Inside a robot finger, one link makes the fingertip bend whenever the knuckle does.

It joins two hardened 2.5 mm pins, 39.08 mm apart, and turns on both. Each pin crosses a slot 2.2 mm wide, one in the finger's base and one in the tip segment. Taking the base pin as datum, a 2 mm cross pin must be fixed in the link 29 mm along the line; two return springs hook on it and pull with up to 6.2 N each.

With 10 N on the fingertip the link is pushed lengthwise with about 100 N. As the finger folds, the middle joint's own 2.5 mm pin comes within 2.75 mm of the line between the link's pins, measured to its centre, about 3 mm short of the tip-end pin. On the same side, the outer edge of the tip slot's floor comes within 1.3 mm of that line, about 7.3 mm short of the tip-end pin.

The eyes swing under load and get grease only at assembly. 1,600 a year.

The link is a flat strip that swings on hardened pins, so I make it of 2 mm phosphor bronze: it is its own bearing and needs no bushes. It is laser cut, then the holes are reamed. At 2 mm it has 0.2 mm of side play in the slots.

The width comes from the tip segment's slot. At 2.4 mm the link passes the edge of the slot's floor with 1.3 − 1.2 = 0.1 mm to spare; at 2.6 mm it would touch. The middle joint's pin leaves more room: 2.75 − 1.25 − 1.2 = 0.3 mm.

That strip is strong enough. At the cross pin's hole 100 N on 4.5 mm² is 22 MPa, and as a pinned strut it would buckle only at about 1,100 N.

The end eyes have a 2.15 mm radius round 2.53 mm holes, for a free running fit. A third eye at 29 mm has a 2.03 mm hole, in which the cross pin is bonded. Radii of 2.5 mm blend the eyes into the strip.

The model, in CadQuery:

```python
"""Coupling link."""

import math
import cadquery as cq

PROXIMAL_L = 39.5
PIN_D = 2.5
SPRING_PIN_D = 2
RUN = 0.03
LINK_T, LINK_W, LINK_EYE_R = 2, 2.4, 2.15
LINK_A, LINK_B = (-3.6, -2.3), (2.5, -3.2)  # in the base, and in the distal segment
SPRING_STATION = 29
EASY = 0.03


def eyes(length):
    return [(x, PIN_D + RUN) for x in (0, length)]


FINGER_LINK = (LINK_A, (LINK_B[0], PROXIMAL_L + LINK_B[1]))
COUPLING_HOLES = sorted([*eyes(math.dist(*FINGER_LINK)), (SPRING_STATION, SPRING_PIN_D + EASY)])
holes = COUPLING_HOLES
thickness = LINK_T
eye_r = LINK_EYE_R
width = LINK_W

length = holes[-1][0]
middle = holes[1][0]
side = width / 2
neck = math.sqrt(eye_r**2 - side**2)  # from an eye's centre to where the bar meets it

link = (
    cq.Workplane("XY")
    .moveTo(neck, side)
    .lineTo(middle - neck, side)
    .threePointArc((middle, eye_r), (middle + neck, side))
    .lineTo(length - neck, side)
    .threePointArc((length + eye_r, 0), (length - neck, -side))
    .lineTo(middle + neck, -side)
    .threePointArc((middle, -eye_r), (middle - neck, -side))
    .lineTo(neck, -side)
    .threePointArc((-eye_r, 0), (neck, side))
    .close()
    .extrude(thickness)
    .edges("|Z")
    .fillet(2.5)
)
for x, d in holes:
    link = link.cut(cq.Workplane("XY").moveTo(x, 0).circle(d / 2).extrude(thickness))

result = link
```
